We need 1,200 rails a year to form the lower sides of a tube rack, two to a rack, each carrying half of a floor loaded with 30 N and letting spilled solvent out. Measured from the surface the rack slides on and from its centre line, the floor's underside is 22.5 mm up, its edge is 60 mm out, and its rows of 2 mm holes, 3.03 mm apart, leave a solid strip centred 22.7 mm out; a glide strip 250 mm long and 16 mm wide is fixed below, its top 4 mm up and its centre 34 mm out, through three 3.3 mm holes at 110 mm pitch, and may pass on a 100 N end push. The 1.5 mm end plates are 280 mm apart inside, reach 63.5 mm out with 25 mm lower corners starting 2.5 mm up, and have slots of 8.25 x 1.25 mm, one flat at 31 out and 4.5 up, one upright at 22.7 out and 14.5 up.

One folded strip can do the whole job: side wall, sole for the glide strip and support for the floor. I make it from 1 mm 304, laser cut, with the curve pressed by a radius punch and the inner edge folded up afterwards.

That inner edge ends 22.5 mm up. At 1 mm thick it fits under the floor's 1.03 mm solid strip, so it leaves the holes beside it practically open. The outer curve has a 23.5 mm radius and follows the end plates' corners 1.5 mm inside them. The lip rises to 33 mm, above the floor's edge.

Two tenons at each end, 8 mm wide and 1.5 mm long, fill the plates' thickness and are welded there; the shoulders set the 280 mm span. Under a 100 N push each of the three holes bears 33 N, or 10 MPa. A 6 mm drain lies beyond each end of the glide strip, which leaves no room for one along its length.

The part in FreeCAD (millimetres):

```python
"""Side rail. Lip, curve, sole and bearer in one strip; the origin is under the middle of the rack."""

import math
import FreeCAD as App
import Part
from FreeCAD import Vector

SPAN = 280  # between the end plates, set by the top deck's tabs and the rails' shoulders
SHEET = 1  # decks, rails and floor
BEND_R = 1
PLATE_T = 1.5
PLATE_W = 127
PLATE_Z = 2.5  # the runners stand this far under the plates
PLATE_FOOT_R = 25
FLOOR_Z = 22.5
PERF_X = 3.5
PERF_Y = PERF_X * math.sin(math.radians(60))
RAIL_INSET, RAIL_TOP = 1.5, 33
RAIL_R, SOLE_Z = PLATE_FOOT_R - RAIL_INSET, PLATE_Z + RAIL_INSET
CURVE_Y = PLATE_W / 2 - PLATE_FOOT_R
BEARER_Y = 7.5 * PERF_Y  # the inner edge is folded up and carries the floor between two rows of holes
SOLE_MID, BEARER_MID = 31, 14.5  # places of the tenons across the sole and up the bearer
TENON_W = 8
DRAIN_D, DRAIN_CENTRES = 6, 266
TRACK = 68
RIVETS = 3
RIVET_PITCH = 110
RIVET_HOLE = 3.3


def tenons(play=0):
    """Section of a rail's two tenons or, with play, of their slots."""
    section = []
    for y, z, w, h in ((SOLE_MID, SOLE_Z + SHEET / 2, TENON_W + play, SHEET + play),
                       (BEARER_Y, BEARER_MID, SHEET + play, TENON_W + play)):
        corners = [Vector(0, y + i * w / 2, z + j * h / 2) for i, j in ((-1, -1), (1, -1), (1, 1), (-1, 1), (-1, -1))]
        section.append(Part.Face(Part.makePolygon(corners)))
    return section


def sole_holes():
    """A rail's rivet holes, and a drain beyond each end of the runner, seen from above."""
    holes = [(RIVET_HOLE / 2, (i - (RIVETS - 1) / 2) * RIVET_PITCH, TRACK / 2) for i in range(RIVETS)]
    holes += [(DRAIN_D / 2, x, SOLE_MID) for x in (-DRAIN_CENTRES / 2, DRAIN_CENTRES / 2)]
    return [Part.Face(Part.Wire(Part.makeCircle(r, Vector(x, y, 0)))) for r, x, y in holes]


def extrude_both(face, amount):
    """Extrude a section in the YZ plane by amount each way along X."""
    return face.translated(Vector(-amount, 0, 0)).extrude(Vector(2 * amount, 0, 0))


lip_y, back_y = CURVE_Y + RAIL_R, BEARER_Y - SHEET / 2
edges = []
for t in (0, SHEET):  # outer face, inner face
    y0, y1, z0 = back_y + t, lip_y - t, SOLE_Z + t
    r0, r1 = BEND_R + SHEET - t, RAIL_R - t
    k = 1 - math.sqrt(0.5)
    edges += [
        Part.LineSegment(Vector(0, y0, FLOOR_Z), Vector(0, y0, z0 + r0)).toShape(),
        Part.Arc(Vector(0, y0, z0 + r0), Vector(0, y0 + k * r0, z0 + k * r0), Vector(0, y0 + r0, z0)).toShape(),
        Part.LineSegment(Vector(0, y0 + r0, z0), Vector(0, y1 - r1, z0)).toShape(),
        Part.Arc(Vector(0, y1 - r1, z0), Vector(0, y1 - k * r1, z0 + k * r1), Vector(0, y1, z0 + r1)).toShape(),
        Part.LineSegment(Vector(0, y1, z0 + r1), Vector(0, y1, RAIL_TOP)).toShape(),
    ]
edges.append(Part.LineSegment(Vector(0, back_y, FLOOR_Z), Vector(0, back_y + SHEET, FLOOR_Z)).toShape())
edges.append(Part.LineSegment(Vector(0, lip_y, RAIL_TOP), Vector(0, lip_y - SHEET, RAIL_TOP)).toShape())
profile = Part.Face(Part.Wire(Part.sortEdges(edges)[0]))

rail = extrude_both(profile, SPAN / 2)
rail = rail.multiFuse([extrude_both(f, SPAN / 2 + PLATE_T) for f in tenons()]).removeSplitter()
for hole in sole_holes():
    rail = rail.cut(hole.translated(Vector(0, 0, SOLE_Z)).extrude(Vector(0, 0, SHEET)))

result = rail
Part.show(result)
```
